- Closes the underside of a granulator hopper's double side wall where it straddles the round top of the cutter's end wall. It keeps chips and noise out of the foam-filled gap.
- Datum: the rotor's axis.
- Hopper walls: the gap between inner and outer wall is 49 mm wide.
- End wall: its round top has a radius of 150 and reaches 25 mm into the gap from the inner side.
- A sponge strip, 20 wide and 3 thick, is stuck under the part and must be squeezed by a third when the hopper is shut.
- Seat bars at both ends: tops 52 mm above the axis, inner edges 147 to each side of it.
- The hopper tilts up for cleaning several times a week. Only the sponge presses on the part.
- 300 a year.

It is a curved lid for a slot, and the seal sets its curve. The 3 mm sponge should be squeezed to 2, so the inside radius is 150 + 2 = 152 mm. The metal itself never touches the end wall.

I cut a strip of 2 mm DC01 by laser and roll it to a single radius; this soft sheet rolls easily, and there is only the sponge's pressure to carry. The strip is 49 wide and fills the gap, so it can be welded to both walls along its edges. The sponge takes the inner 20 mm, which lie over the end wall.

The arc spans 144 degrees and runs down to 18 degrees above the axis at both ends. An arc that stops at 20 degrees is level with the tops of the seat bars, at 152 x sin 20° = 52 mm, but doesn't reach the bars. Its outer face ends 154 x cos 20° = 144.7 mm to the side of the axis, and the bars begin at 147, which leaves a slot 2.3 mm wide at each end, open to chips and noise.

At 18 degrees the outer face ends at 154 x cos 18° = 146.5 mm, and a run of weld to each bar, over the strip's full width, closes the last 0.5 mm.

The part in build123d (millimetres):

```python
"""Saddle."""

from math import asin, cos, degrees, radians, sin
from build123d import *

RIGHT = (1, 0, 0)


def polar(r, angle, about=(0, 0)):
    return about[0] + r * cos(radians(angle)), about[1] + r * sin(radians(angle))


def rolled(radius, t, start, end, centre=(0, 0)):
    """The section of rolled sheet, by its inside radius and the angles of its ends."""
    with BuildSketch(mode=Mode.PRIVATE) as sketch:
        with BuildLine():
            inner, outer = (ThreePointArc(*[polar(r, a, centre) for a in (start, (start + end) / 2, end)]) for r in (radius, radius + t))
            Line(inner @ 0, outer @ 0)
            Line(inner @ 1, outer @ 1)
        make_face()
    return sketch.sketch


def extrude_x(sketch, x0, x1, mode=Mode.ADD):
    """A sketch in (y, z), from x0 to x1."""
    extrude(Plane.YZ.offset(x0) * sketch, x1 - x0, dir=RIGHT, mode=mode)


SHEET = 2
WALL = 3
CHAMBER = 151
SPLIT_W = 40
HUMP_R = 150
BAR = 12
HOPPER_HALF = 205
INNER_HALF = HOPPER_HALF - SHEET
SEAT_W = SPLIT_W + BAR
SADDLE_R = HUMP_R + 2
SADDLE_WIDTH = INNER_HALF - CHAMBER - WALL
SADDLE_FOOT = degrees(asin(SEAT_W / SADDLE_R)) - 2  # the ends run down past the seat bars' tops, near enough to weld to the bars


def break_edges(part, size, thick=SHEET):
    """Chamfers the outline, windows and slots of sheet or plate on both faces; 0 leaves them as cut."""
    cut, skin = [], set()
    for face in part.faces():
        lengths = [round(edge.length, 3) for edge in face.edges()]
        if thick in lengths and face.area < thick * sum(lengths) / 2:
            cut += face.edges()
        else:
            skin.update(face.edges())
    if size:
        chamfer([edge for edge in cut if edge in skin and not edge.is_closed], size)


sketch = rolled(SADDLE_R, SHEET, SADDLE_FOOT, 180 - SADDLE_FOOT)
thick = SADDLE_WIDTH
edge_break = 0

with BuildPart() as part:
    extrude_x(sketch, 0, thick)
    break_edges(part, edge_break, thick)

result = part.part
```
